- Carries the fixed pivot shaft of a shear's swinging blade arm.
- Datum: pivot axis, cut plane; x right, y back, z up.
- Table shelf: z -67, back to y 200; M16 threads at (-100, 126), (-100, 172), (80, 92), (80, 150).
- Two 10 mm dowels fix the housing to the shelf at (-116, 149), (80, 182); their holes are drilled and reamed through both once the blades are in line and the housing is bolted tight.
- Sheet passes right of x 100.
- Arm: plate to y 40; hub 102 across, to y 116, then a 75 spigot to y 124. A rib leaves the hub rightward, rising up to 26 degrees.
- Shaft: 45, key 14 wide. A 75 x 100 thrust bearing bears at y 122, an 80 disc spring at y 193; they clamp with 29 kN.
- Hold-down's cap plate: z 82; M16 bolts at (±36, 63), 8 mm dowels at (±50, 73).
- Arm's rest buffer: (-83, 26, -53). Lock plunger, M20 x 1.5: (-100, 75, -6).
- Loads: 3.6 kN up; 1.3 kN sideways, 1110 out; hold-down 1.5 kN up, 505 out.
- 300 yearly.

This part decides how true the arm swings. A thrust face out of square by 0.05 across its 100 mm would move the blade 0.05 x 1110 / 100 = 0.55 mm at the far end. Thrust face and shaft seat are therefore cut in one set-up, from the finished sole.

**Material.** Grey iron, sand cast round one core that forms both the shaft seat and the room for the hub. The clamping force only compresses it: 29 000 / 3300 mm² = 9 MPa under the bearing.

**Tower.** It is 118 wide with a recess of 112, which clears the hub but leaves only about 4 of wall at axis height. On the left a cheek thickens that to 15. On the right a window lets the rib swing; its roof slopes at 26 degrees like the raised arm.

**Base.** It is 20 thick and ends at x 100, clear of the sheet. A toe reaches forward on the left under the arm to take the rest buffer, and an ear beside the tower holds the lock plunger.

The part in build123d (millimetres):

```python
"""Pivot housing. Origin: on the pivot's axis, at the cut line."""

from math import atan2, copysign, cos, radians, sin, tan
from build123d import *

DRAFT = 1
BLEND = 4
STOCK, SMALL_STOCK = 5, 3  # on the faces that are machined
SPOT_DEEP = 2
TABLE_D = 605
TABLE_H = 750
SHELF_RIGHT = -398
SHELF_REAR = 200
SHELF_TOP = -15
BLADE_T = 12
BLADE_GAP = 0.1  # from heel to fence
PIVOT_X, PIVOT_Z = -498, 802
ARM_RAISED = 26
ARM_T = 28
ARM_Y = BLADE_GAP + BLADE_T  # its front face, on which the blade lies
TAIL_LOW = 128
KNEE_LOW = -204
BUMP, BUMP_R = (-94, -5), 25  # rests on a buffer when the arm is raised
HUB_L = 104
SHAFT_SEAT_D = 45
REAR_THRUST = (75, 100, 6)
DISC_D = 80
HOUSING_FACE = ARM_Y + HUB_L + REAR_THRUST[2]
KEY_W = 14
TOWER_W, TOWER_FRONT, TOWER_REAR, TOWER_TOP = 118, 44, 142, 884
HOUSING_REAR, HOUSING_BOSS_D, HOUSING_RECESS_D = 193, 96, 112
CHEEK_LEFT, CHEEK_REAR, CHEEK_TOP = -72, 128, 38  # thickens the tower's wall beside the arm's hub
BASE_LEFT, BASE_FRONT, BASE_TOP, TOE_RIGHT = -635, 8, 755, -558
HOUSING_BOLTS = [(-100, 126), (-100, 172), (80, 92), (80, 150)]  # from the pivot
HOUSING_DOWELS = [(-116, 149), (80, 182)]
DOWEL_D = 10
DOWEL_HOLE = DOWEL_D - 0.02  # through housing and shelf, so that the dowels can be driven out
HOUSING_SOLE, HOUSING_BASE, HOUSING_TOP = TABLE_H + SHELF_TOP - PIVOT_Z, BASE_TOP - PIVOT_Z, TOWER_TOP - PIVOT_Z
HOUSING_RIGHT, KEYWAY_TOP = SHELF_RIGHT - PIVOT_X, SHAFT_SEAT_D / 2 + 3.8
HOUSING_RELIEF_D, HOUSING_RELIEF_L = 76, 4  # for the hub's spigot
HOUSING_ROOF = 50  # the cap bolts' threads run through it
RIB_WINDOW_FLOOR, RIB_WINDOW_ROOF = -40, 18  # from the pivot, and from the raised arm's axis
RIB_WINDOW_L, HOUSING_NUT_SEAT_D = 74, DISC_D + 4
HOUSING_LEFT, HOUSING_TOE = BASE_LEFT - PIVOT_X, TOE_RIGHT - PIVOT_X
LOCK_X, LOCK_Z = -100, -6  # arm lock, from the pivot
PLUNGER_D = 20
PLUNGER_THREAD = 33
PLUNGER_Y, PLUNGER_SEAT_D = ARM_Y + ARM_T + 2 + PLUNGER_THREAD, 30
REST_H = 10
REST_SEAT_D = 27
CAP_BOLT_X = 36
CAP_BOLT_Y = 63
TOWER_PINS = [(-50, 73), (50, 73)]
PIN_HOLE = 7.98
PIN_DEEP = 14
CLEARANCE = {3: 3.4, 5: 5.5, 6: 6.6, 8: 9, 10: 11, 12: 13.5, 16: 17.5}
SPOT_FACE = {12: 28, 16: 34, 20: 40}  # for washers and nuts
FRONT = (0, -1, 0)
REAR = (0, 1, 0)
RIGHT = (1, 0, 0)
BELOW = (Align.CENTER, Align.CENTER, Align.MAX)


def facing(way, x, y, z):
    """A place whose z axis points that way."""
    return Plane(origin=(x, y, z), x_dir=REAR if way[0] else RIGHT, z_dir=way).location


def at_y(y):
    """The plane of an outline in x and z; a negative extrusion goes to the rear."""
    return Plane.XZ.offset(-y)


def block(xs, ys, zs, mode=Mode.ADD):
    with Locations((sum(xs) / 2, sum(ys) / 2, sum(zs) / 2)):
        Box(*(abs(b - a) for a, b in (xs, ys, zs)), mode=mode)


def drill(places, d, depth):
    with Locations(*places):
        Cylinder(d / 2, depth, align=BELOW, mode=Mode.SUBTRACT)


def lead_in(places, d, size=1):
    with Locations(*places):
        Cone(d / 2 - size, d / 2 + size, 2 * size, align=BELOW, mode=Mode.SUBTRACT)


def round_corners(sketch, corners):
    """Fillets the sketch at each corner (x, y, radius)."""
    for x, y, radius in corners:
        fillet(sketch.vertices().sort_by_distance((x, y, 0))[0], radius)


def outline(plane, *corners):
    """A polygon on the plane; a corner (x, y, radius) is rounded."""
    points = [corner[:2] for corner in corners]
    if sum(a[0] * b[1] - a[1] * b[0] for a, b in zip(points, points[1:] + points[:1])) < 0:
        points.reverse()
    with BuildSketch(plane) as sketch:
        Polygon(*points, align=None)
        round_corners(sketch, [corner for corner in corners if len(corner) == 3])
    return sketch.sketch


def oblong(plane, us, vs, radius=None):
    """A rectangle between two pairs of limits."""
    (u0, u1), (v0, v1) = us, vs
    return outline(plane, *[(u, v, radius) if radius else (u, v) for u, v in ((u0, v0), (u1, v0), (u1, v1), (u0, v1))])


def lean(height, angle=DRAFT):
    """How far a drafted wall falls back over this height."""
    return height * tan(radians(angle))


def drafted(sketch, *lengths, angle=DRAFT, edge=0):
    """The sketch drawn out by each length and narrowing as a pattern does; edge is the radius round the far ends."""
    plane = Plane(sketch.faces()[0])
    with BuildPart() as body:
        for face in sketch.faces():
            for length in lengths:
                with BuildPart() as half:
                    extrude(face, amount=length, dir=plane.z_dir)
                    draft(half.faces().filter_by(plane, reverse=True), plane, copysign(angle, length))
                    if edge:
                        fillet(half.faces().sort_by(Axis(plane.origin, plane.z_dir * length))[-1].edges(), edge)
    return body.part


def inside_corners(part):
    """The sharp hollow edges of a part."""
    sides, corners = {}, []
    for face in part.faces():
        for edge in face.edges():
            sides.setdefault(edge, []).append(face)
    for edge, faces in sides.items():
        first, second = faces[0].normal_at(edge @ 0.5), faces[-1].normal_at(edge @ 0.5)
        if first.get_angle(second) > 20 and part.solid().is_inside(edge @ 0.5 + (first - second).normalized() * 0.1):
            corners.append(edge)
    return corners


def turned(u, v, angle):
    return u * cos(radians(angle)) - v * sin(radians(angle)), u * sin(radians(angle)) + v * cos(radians(angle))


BUMP_CENTRE = BUMP[0] + BUMP_R / tan(atan2(TAIL_LOW - BUMP[1], KNEE_LOW - BUMP[0]) / 2), BUMP[1] + BUMP_R
REST_X, REST_Z = (a + b for a, b in zip(turned(*BUMP_CENTRE, ARM_RAISED), (0, -BUMP_R - REST_H)))
BUFFER_Y = ARM_Y + ARM_T / 2


def housing_core():
    """The shaft seat and the room for the arm's hub as they are cast."""
    seat, recess, floor = SHAFT_SEAT_D / 2 - SMALL_STOCK, HOUSING_RECESS_D / 2 - SMALL_STOCK, HOUSING_FACE - SMALL_STOCK
    front, rear = TOWER_FRONT - 10, HOUSING_REAR + 10
    with BuildPart() as core:
        revolve(outline(Plane.XY, (0, front), (recess, front), (recess, floor, BLEND), (seat, floor, BLEND), (seat, rear), (0, rear)), axis=Axis.Y)
    return core.part


def pivot_housing_casting():
    parting, deck = Plane.XY.offset(HOUSING_SOLE - SMALL_STOCK), Plane.XY.offset(HOUSING_BASE)
    left, toe, right = HOUSING_LEFT, HOUSING_TOE - 2, HOUSING_RIGHT + SMALL_STOCK
    front, tower, half = TOWER_FRONT - STOCK - 1, TOWER_W / 2 + lean(HOUSING_TOP - HOUSING_BASE), HOUSING_BOSS_D / 2
    plan = outline(parting, (left, BASE_FRONT, 5), (toe, BASE_FRONT, 5), (toe, front, BLEND), (right, front, 5),
                   (right, SHELF_REAR - 2, 12), (left, SHELF_REAR - 2, 12))
    with BuildPart() as casting:
        block((left, right), (-TABLE_D, TABLE_D), (HOUSING_SOLE - SMALL_STOCK, HOUSING_BASE))
        add(drafted(oblong(deck, (-tower, tower), (front + 1, TOWER_REAR), 6), HOUSING_TOP + SMALL_STOCK - HOUSING_BASE))
        # Cheek beside the hub, boss for the shaft, and ear for the arm lock
        for xs, ys, top, radius in (((CHEEK_LEFT, 0), (front + 13, CHEEK_REAR), CHEEK_TOP, 6),
                                    ((-half, half), (TOWER_REAR - 10, SHELF_REAR + 10), half, half - 4),
                                    ((LOCK_X - 20, 0), (front + 2, PLUNGER_Y + SMALL_STOCK), LOCK_Z + 22, 20)):
            with BuildPart() as lug:
                add(drafted(oblong(deck, xs, ys), top - HOUSING_BASE))
                fillet(lug.faces().sort_by(Axis.Z)[-1].edges().filter_by(Axis.Y), radius)
        fillet(inside_corners(casting), BLEND)
        add(drafted(plan, 2 * TOWER_W), mode=Mode.INTERSECT)
        add(housing_core(), mode=Mode.SUBTRACT)
    return casting.part


floor, ear = facing(FRONT, 0, HOUSING_FACE, 0), facing(REAR, LOCK_X, PLUNGER_Y, LOCK_Z)
bolts = [Pos(x, y, HOUSING_BASE) for x, y in HOUSING_BOLTS]
with BuildPart() as housing:
    add(pivot_housing_casting())
    # Sole, top, right edge, and the front of tower and ear
    block((-TABLE_D, HOUSING_RIGHT), (0, TABLE_D), (HOUSING_SOLE, HOUSING_TOP), Mode.INTERSECT)
    block((HOUSING_TOE, HOUSING_RIGHT), (0, TOWER_FRONT), (HOUSING_SOLE, HOUSING_TOP), Mode.SUBTRACT)
    block((HOUSING_LEFT, 0), (0, TOWER_FRONT), (HOUSING_BASE, HOUSING_TOP), Mode.SUBTRACT)
    # Seats of the arm's rest, the disc spring and the arm lock
    drill([Pos(REST_X, BUFFER_Y, HOUSING_BASE)], REST_SEAT_D, HOUSING_BASE - REST_Z)
    drill([Pos(REST_X, BUFFER_Y, REST_Z)], 6, REST_Z - HOUSING_SOLE)
    drill([facing(FRONT, 0, HOUSING_REAR, 0)], HOUSING_NUT_SEAT_D, STOCK)
    drill([ear * Pos(0, 0, STOCK)], PLUNGER_SEAT_D, STOCK)
    drill([ear], PLUNGER_D, PLUNGER_THREAD)
    # Room for the arm's hub, and a window for its rib and its grease nipple
    drill([facing(REAR, 0, HOUSING_FACE, 0)], HOUSING_RECESS_D, HOUSING_FACE - TOWER_FRONT)
    extrude(outline(at_y(TOWER_FRONT), (0, RIB_WINDOW_FLOOR), (HOUSING_RIGHT, RIB_WINDOW_FLOOR), turned(HOUSING_RIGHT, RIB_WINDOW_ROOF, ARM_RAISED),
                    turned(0, RIB_WINDOW_ROOF, ARM_RAISED)), amount=-RIB_WINDOW_L, mode=Mode.SUBTRACT)
    # Shaft seat 45 H7 with a DIN 6885 keyway
    drill([floor], SHAFT_SEAT_D, HOUSING_REAR - HOUSING_FACE)
    drill([floor], HOUSING_RELIEF_D, HOUSING_RELIEF_L)
    lead_in([floor * Pos(0, 0, -HOUSING_RELIEF_L)], SHAFT_SEAT_D)
    block((-KEY_W / 2, KEY_W / 2), (HOUSING_FACE, HOUSING_REAR), (0, KEYWAY_TOP), Mode.SUBTRACT)
    drill([Pos(x, CAP_BOLT_Y, HOUSING_TOP) for x in (-CAP_BOLT_X, CAP_BOLT_X)], 16, HOUSING_ROOF)
    drill([Pos(x, y, HOUSING_TOP) for x, y in TOWER_PINS], PIN_HOLE, PIN_DEEP + 2)
    drill([bolt * Pos(0, 0, STOCK) for bolt in bolts], SPOT_FACE[16], STOCK + SPOT_DEEP)
    drill(bolts, CLEARANCE[16], HOUSING_BASE - HOUSING_SOLE)
    drill([Pos(x, y, HOUSING_BASE) for x, y in HOUSING_DOWELS], DOWEL_HOLE, HOUSING_BASE - HOUSING_SOLE)

result = housing.part
```
